In an underwater thruster, magnets on a dry motor shaft drag a ring of magnets in a wet propeller. This part stands still between them and carries the propeller. Distances are ahead of the motor pod's end face, in mm.

- Pod: bore 28, 8 deep, end face 47 across, eight M3 threads evenly spaced on a 39 circle. Four are for this part; screws of the duct, which sits on this part, use the others. The duct's recess is 48.3 across.
- Inner magnets: 22 across, from 15 to 45. Outer ring: bore 26.4, same place.
- Rear bearing sleeve: 25 x 28, from 7 to 14.
- Front bearing sleeve, bore 8, between two 2 mm thrust rings: from 48 to 64, held by an M4 screw.
- 20 bar outside, air inside. Propeller thrust 50 N forward, 35 N back, at 3800 rpm.
- Sea water with silt. 210 a year.

Only 2.2 mm of radius lies between the magnets, for a wall and two gaps. I give the wall 0.98 mm, with 0.5 mm inside and 0.7 mm outside. At 20 bar its hoop stress is 2 x 12.5 / 0.98 = 26 MPa. The metal must let the field through and stand salt water, so it is stainless 316. Eddy currents will cost some power, which a test has to show.

The cup is turned in one piece with its spindle, so both bearing seats share an axis. The spindle is 7.97 mm across and ends 0.2 mm inside the outer thrust ring, so the M4 screw clamps the rings and sleeve and not the spindle. A shoulder 27 mm across stops the rear sleeve.

A 1.5 mm flange lies metal to metal on the pod, with eight clearance holes. At 20 bar water pushes the cup into the pod with 1.2 kN; near the surface its four screws hold it against the propeller's 50 N. Behind the flange one O-ring seals in the 28 mm bore.

The model, in OpenSCAD:

```openscad
// Barrier cup. z runs astern, into the pod, whose end face lies at z = 56.

$fn = 192;
eps = 0.01;

M3_CLEAR = 3.4;
GROOVE_W = 2.8;
POD_FRONT = 56;
NOZZLE_PCD = 39;
CUP_FLANGE_Z = 54.5;
CUP_FLANGE_D = 47.8;
FACE_T = 2;
CUP_NOSE_Z = 8;
CUP_D = 25;
CUP_BORE = 23;
SPINDLE_D = 8;
SLEEVE_L = 12;
CUP_SLEEVE_Z = 42;
CUP_SLEEVE_L = 7;
SLEEVE_Z = CUP_NOSE_Z - FACE_T - SLEEVE_L;
SPINDLE_Z = SLEEVE_Z - FACE_T + 0.2;  // it ends inside the outer thrust ring

// Profiles as [diameter, z]
CUP_OUT = [
    [7.4, SPINDLE_Z],
    [SPINDLE_D - 0.03, SPINDLE_Z + 0.3],
    [SPINDLE_D - 0.03, CUP_NOSE_Z],
    [24, CUP_NOSE_Z],
    [CUP_D - 0.04, CUP_NOSE_Z + 0.5],
    [CUP_D - 0.04, CUP_SLEEVE_Z + CUP_SLEEVE_L],
    [27, CUP_SLEEVE_Z + CUP_SLEEVE_L],
    [27, CUP_FLANGE_Z],
    [CUP_FLANGE_D, CUP_FLANGE_Z],
    [CUP_FLANGE_D, POD_FRONT],
    [27.95, POD_FRONT],
    [27.95, 62.5],
    [27, 63.5]
];
CUP_IN = [
    [4, SPINDLE_Z],
    [4, 2.5],
    [0, 2.5],
    [0, CUP_NOSE_Z + 2],
    [CUP_BORE, CUP_NOSE_Z + 2],
    [CUP_BORE, 63.5]
];
CUP_SEAL_Z = 60;
CUP_SEAL = 25;

// What is revolved about z.
module half_section() {
    difference() {
        polygon([
            for (p = CUP_OUT) [p[0] / 2, p[1]],
            for (i = [len(CUP_IN) - 1 : -1 : 0]) [CUP_IN[i][0] / 2, CUP_IN[i][1]]
        ]);
        translate([CUP_SEAL / 2, CUP_SEAL_Z - GROOVE_W / 2])
            square([CUP_SEAL / 2, GROOVE_W]);
    }
}

module cup() {
    difference() {
        rotate_extrude() half_section();

        // Nozzle holes and cup holes, in turn
        for (angle = [0 : 45 : 315])
            rotate([0, 0, angle])
                translate([NOZZLE_PCD / 2, 0, CUP_FLANGE_Z - eps])
                    cylinder(d = M3_CLEAR, h = POD_FRONT - CUP_FLANGE_Z + 2 * eps);
    }
}

cup();
```
